- Joins a ball nut to a fixture plate. Datum: x = 0 mid-length, outer end toward −x; y from centre; z from the base.
- Two runner blocks, 34 wide, tops z = 32, y = ±34: M4 holes 26 × 26, 5 deep; grease ports x = −23.
- Nut 28 × 35 from x = −14 to 21, axis z = 25; 4 mm keyway on top at x = 3.5, grease groove x = −6. Locking ring M30 × 1, 9.5 long, behind it.
- Plate at z = 50: M5 at x = ±15, pins 5 mm at x = 0, y = ±33, through 12 mm slots.
- Strip and filler seats z = 46, M3 at x = ±25.
- Buffer 30/20 × 13, tip at x = −35.
- Housing: walls y = ±52.5, ceiling z = 40.5 beyond y = ±44.5, cover beads z = 42.5 from y = ±9.25 to ±17.25, cover z = 47.5 between them.
- Grease gun from either side at x = −6; switch magnet 4 × 10, front.
- Thrust 7,000 N; as half the load of a plate on two carriages, 9,745 N down, 4,870 N up, 2,825 N sideways.
- 1,500 yearly.

Ribs, deck and keel run lengthwise, so a 62 mm slice of extruded 6061-T6 starts close to shape. Milling then sets the seats, and the nut bore comes last.

The ribs are 10 mm wide for 1 mm of play in the slots, and 39 mm long, which leaves lugs at z = 46 for the strip and filler. The nut bears on a shoulder between 28 and 18 mm diameter: 7,000 N over 318 mm², allowing for the nut's chamfer, is 22 MPa.

Inner runner screws clamp 5.5 mm of metal with their heads flush in the deck; outer ones clamp 3.8 mm under the low ceiling. One block lies against the keel. The other has 0.2 mm of side room, to suit the rail spacing.

A gallery rises 3° from each side and opens into the nut seat at its grease groove; ducts branch to both blocks. The buffer sits 3 mm deep behind a 6 mm gap, where it can bulge.

The part in CadQuery (millimetres):

```python
"""Driven carriage."""

import math
import cadquery as cq

WIDTH = 110
EDGE_R = 0.8
AXIS_Z = 25
SLOT_Y = 33
SEAT_Z = 8
RAIL_Y = 34
RUNNER_H = 24
RUNNER_W = 34
RUNNER_HOLES = 26
RUNNER_PORT_X = 23
CARRIAGE_L, RIB_L, RIB_W, RIB_Z, RIB_CHAMFER, LUG_Z, LUG_X, LUG_DEEP = 62, 39, 10, 50, 0.4, 46, 25, 7
LOAD_PITCH, LOAD_DEEP, PIN_D, PIN_DEEP = 30, 10, 5, 8
WING_Y, WING_Z, DECK_Y, DECK_Z, CROWN_W, CROWN_Z, SCREW_WAY = 51, 39.8, 42, 41.5, 14, 45.5, 18
UNDER_Z, KEEL_R = SEAT_Z + RUNNER_H, RAIL_Y - RUNNER_W / 2
INNER_HEAD_Z, OUTER_HEAD_Z, RUNNER_FLOAT = 37.5, 35.8, 0.2  # seats of the runner screws; side room of the back block
GREASE_X = 6
GREASE_Z, NIPPLE_D, NIPPLE_L = 35.5, 3, 4
GALLERY_D, GALLERY_STEP, GALLERY_RISE = 2.8, 29, 3  # it steps down to a duct's size, and rises by degrees to clear the screw
DUCT_Z, DUCT_D, PORT_SCREW_DEEP = 35, 2, 5  # from the gallery to each runner block's port
MAGNET_AT, MAGNET_D, MAGNET_L = (2, 36), 4, 10
BUFFER_D = 30
BUFFER_SEAT = 3
BUFFER_GRIP = 0.5
BUFFER_ROOM = (6, 36)
NUT_D = 28
NUT_L = 35
NUT_X = -14
RING_D = 30
RING_PITCH = 1
RING_NOSE = 2
LEAD_IN = 0.4
PITCH = {3: 0.5, 4: 0.7, 5: 0.8, 6: 1}  # ISO coarse threads
RUN_OUT, TAP_LEAD = 2, 3  # pitches of core hole under a blind thread, and of a tap's lead
CLEAR = {3: 3.4, 4: 4.5, 5: 5.5}
HEAD_SINK = 7.5  # for M4


def pair(y, z):
    return [(-y, z), (y, z)]


def grid(xs, ys):
    return [(x, y) for x in xs for y in ys]


SIDES = (-1, 1)
RIBS = (-SLOT_Y, SLOT_Y)
INNER_SCREWS, OUTER_SCREWS = (grid([s * RUNNER_HOLES / 2 for s in SIDES], [s * (RAIL_Y + t * RUNNER_HOLES / 2) for s in SIDES]) for t in SIDES)
LOAD_HOLES, PIN_HOLES, LUG_HOLES = grid((-LOAD_PITCH / 2, LOAD_PITCH / 2), RIBS), grid([0], RIBS), grid((-LUG_X, LUG_X), RIBS)
RING_THREAD = CARRIAGE_L / 2 - NUT_X - NUT_L - RING_NOSE - 1 + TAP_LEAD * RING_PITCH
RING_CORE = RING_THREAD + RUN_OUT * RING_PITCH


def level(body, z):
    """The body with a horizontal workplane at height z."""
    return body.copyWorkplane(cq.Workplane("XY", origin=(0, 0, z)))


def tapped(body, points, d, depth):
    """A blind thread under each point of the current workplane."""
    return (
        body.pushPoints(points).hole(d, depth)
        .pushPoints(points).hole(d - PITCH[d], depth + RUN_OUT * PITCH[d])
    )


def carriage_section():
    near, far = SLOT_Y - RIB_W / 2, SLOT_Y + RIB_W / 2
    half = [
        (KEEL_R, AXIS_Z), (KEEL_R, UNDER_Z), (WING_Y, UNDER_Z), (WING_Y, WING_Z), (DECK_Y, WING_Z),
        (DECK_Y, DECK_Z), (far, DECK_Z), (far, RIB_Z), (near, RIB_Z), (near, DECK_Z),
        (CROWN_W / 2, DECK_Z), (CROWN_W / 2, CROWN_Z),
    ]
    return (
        cq.Workplane("YZ")
        .polyline(half + [(-y, z) for y, z in reversed(half)])
        .threePointArc((0, AXIS_Z - KEEL_R), (KEEL_R, AXIS_Z))
        .close()
        .moveTo(0, AXIS_Z)
        .circle(SCREW_WAY / 2)
    )


def gallery_mouth(out, side):
    """Where a grease nipple sits; z points out of the gallery."""
    rise = math.radians(GALLERY_RISE)
    return cq.Workplane(cq.Plane(
        origin=(out * GREASE_X, side * WING_Y, GREASE_Z),
        xDir=(1, 0, 0),
        normal=(0, side * math.cos(rise), -math.sin(rise)),
    ))


def carriage(out):
    """The carriage before its nut bore, key hole and magnet hole; grease drillings and buffer lie toward the outer end, at -x if out is -1."""
    body = carriage_section().extrude(CARRIAGE_L / 2, both=True)
    body = (
        body.edges("|X")
        .edges(cq.selectors.BoxSelector((-CARRIAGE_L, -WIDTH, WING_Z - 0.1), (CARRIAGE_L, WIDTH, CROWN_Z + 0.1)))
        .fillet(EDGE_R)
    )

    # lugs for strip and filler
    body = (
        level(body, LUG_Z)
        .pushPoints([(s * (RIB_L + CARRIAGE_L) / 2, 0) for s in SIDES])
        .rect(CARRIAGE_L, WIDTH)
        .cutBlind(RIB_Z)
    )
    body = body.faces(">Z").edges().chamfer(RIB_CHAMFER)

    # only the front block lies against a shoulder
    body = body.cut(
        cq.Workplane("XY", origin=(0, RAIL_Y - RUNNER_FLOAT, SEAT_Z))
        .box(CARRIAGE_L, RUNNER_W, RUNNER_H, centered=(True, True, False))
    )

    body = tapped(level(body, RIB_Z), LOAD_HOLES, 5, LOAD_DEEP)
    body = (
        level(body, RIB_Z)
        .pushPoints(PIN_HOLES).hole(PIN_D, PIN_DEEP)  # H7
        .pushPoints(PIN_HOLES).hole(PIN_D - 0.2, PIN_DEEP + 1)
    )
    ports = grid([out * GREASE_X], RIBS)  # from the rib's port down to the gallery
    body = (
        level(body, RIB_Z)
        .pushPoints(ports).hole(3, PORT_SCREW_DEEP)
        .pushPoints(ports).hole(3 - PITCH[3], RIB_Z - DUCT_Z)
    )
    body = tapped(level(body, LUG_Z), LUG_HOLES, 3, LUG_DEEP)

    body = (
        level(body, DECK_Z)
        .pushPoints(INNER_SCREWS).hole(HEAD_SINK, DECK_Z - INNER_HEAD_Z)
        .pushPoints(INNER_SCREWS + OUTER_SCREWS).hole(CLEAR[4], DECK_Z - UNDER_Z)
    )
    # seats for the outer heads, open to the edge
    body = (
        level(body, OUTER_HEAD_Z)
        .pushPoints([(x, y + math.copysign(HEAD_SINK / 2, y)) for x, y in OUTER_SCREWS])
        .slot2D(2 * HEAD_SINK, HEAD_SINK, 90)
        .cutBlind(WING_Z - OUTER_HEAD_Z)
    )

    # gallery from nipple to nipple
    for s in SIDES:
        body = (
            body.copyWorkplane(gallery_mouth(out, s).workplane(offset=1))
            .pushPoints([(0, 0)]).hole(NIPPLE_D, NIPPLE_L + 2)
            .pushPoints([(0, 0)]).hole(GALLERY_D, GALLERY_STEP + 1)
            .pushPoints([(0, 0)]).hole(DUCT_D, WING_Y + 2)
        )

    end = cq.Workplane(cq.Plane(origin=(out * CARRIAGE_L / 2, 0, 0), xDir=(0, out, 0), normal=(out, 0, 0)))
    # ducts, plugged at this end
    body = tapped(body.copyWorkplane(end), pair(RAIL_Y, DUCT_Z), 3, PORT_SCREW_DEEP)
    body = body.pushPoints(pair(RAIL_Y, DUCT_Z)).hole(DUCT_D, CARRIAGE_L / 2 - GREASE_X)
    # the buffer stands in a gap in which it can bulge
    body = (
        body.copyWorkplane(end)
        .pushPoints([(0, AXIS_Z)])
        .rect(BUFFER_ROOM[1], RIB_Z)
        .cutBlind(-BUFFER_ROOM[0])
    )
    mouth, seat_r = CARRIAGE_L / 2 - BUFFER_ROOM[0], (BUFFER_D - BUFFER_GRIP) / 2
    body = body.cut(
        cq.Workplane("XY", origin=(0, 0, AXIS_Z))
        .polyline([
            (out * mouth, 0),
            (out * mouth, seat_r + LEAD_IN),
            (out * (mouth - LEAD_IN), seat_r),
            (out * (mouth - BUFFER_SEAT), seat_r),
            (out * (mouth - BUFFER_SEAT), 0),
        ])
        .close()
        .revolve(360, (0, 0, 0), (1, 0, 0))
    )

    # down to the runner blocks
    return (
        level(body, DUCT_Z)
        .pushPoints([(out * RUNNER_PORT_X, s * RAIL_Y) for s in SIDES])
        .hole(DUCT_D, DUCT_Z - UNDER_Z)
    )


body = carriage(-1)

end_x = CARRIAGE_L / 2
nut_bore = (
    cq.Workplane("XY", origin=(0, 0, AXIS_Z))
    .polyline([
        (NUT_X, 0),
        (NUT_X, NUT_D / 2),  # H7
        (end_x - RING_CORE, NUT_D / 2),
        (end_x - RING_CORE, (RING_D - RING_PITCH) / 2),
        (end_x - RING_THREAD, (RING_D - RING_PITCH) / 2),
        (end_x - RING_THREAD, RING_D / 2),  # M30 x 1
        (end_x - LEAD_IN, RING_D / 2),
        (end_x, RING_D / 2 + LEAD_IN),
        (end_x, 0),
    ])
    .close()
    .revolve(360, (0, 0, 0), (1, 0, 0))
)
body = body.cut(nut_bore)

# a set screw keys the nut
body = level(body, CROWN_Z).pushPoints([(NUT_X + NUT_L / 2, 0)]).hole(4, CROWN_Z - AXIS_Z)

body = (
    body.copyWorkplane(cq.Workplane("XZ", origin=(0, -WING_Y, 0)))
    .pushPoints([MAGNET_AT])
    .hole(MAGNET_D + 0.1, MAGNET_L)
)

result = body
```
